On the rear of a motor shaft, a ball bearing's inner ring and a brake hub must be kept apart. The ring's rear face is 81 mm behind the motor's mounting face and the hub begins at 95.5 mm. The shaft between them is 7.97 mm across. The bearing's inner ring is 12.5 mm outside, and its outer ring stands still. Around the gap lies the brake's electromagnet, a stationary steel ring with a 14 mm bore, whose field should stay out of the shaft as far as possible. The part turns with the shaft at 4500 rpm and sees at most 130 N endwise. Yearly need: 10,000.

The magnet decides the material. A steel sleeve would bring iron close to the magnet's bore and give its field an easy way into the shaft. Along its length, aluminium 6061 leaves the full 3 mm between magnet and shaft free of iron.

The length is 14.5 mm, straight from the two faces. An 11 mm outside stays on the bearing's inner ring and clears the magnet by 1.5 mm all round. It is also a bar size, so the outside needs no turning: the piece is drilled and parted off.

The 8.1 mm bore slides over the shaft. The end face has π/4 × (11² − 8.1²) = 43.5 mm², so 130 N makes 3 MPa.

The part in OpenSCAD (millimetres):

```openscad
// Hub spacer. Between the rear bearing's inner ring and the brake hub.
//
// Z runs rearward along the shaft; z = 0 is the inner ring's rear face, 81 mm behind the motor's mounting face.

$fn = 96;

rear_bearing = [8, 22, 7];
rear_bearing_z = 74;
rear_bearing_end = rear_bearing_z + rear_bearing[2];
hub_z = 95.5;
hub_spacer_d = 11;
outside = hub_spacer_d;
bore = rear_bearing[0] + 0.1;
length = hub_z - rear_bearing_end;

linear_extrude(height = length)
    difference() {
        circle(d = outside);
        circle(d = bore);
    }
```
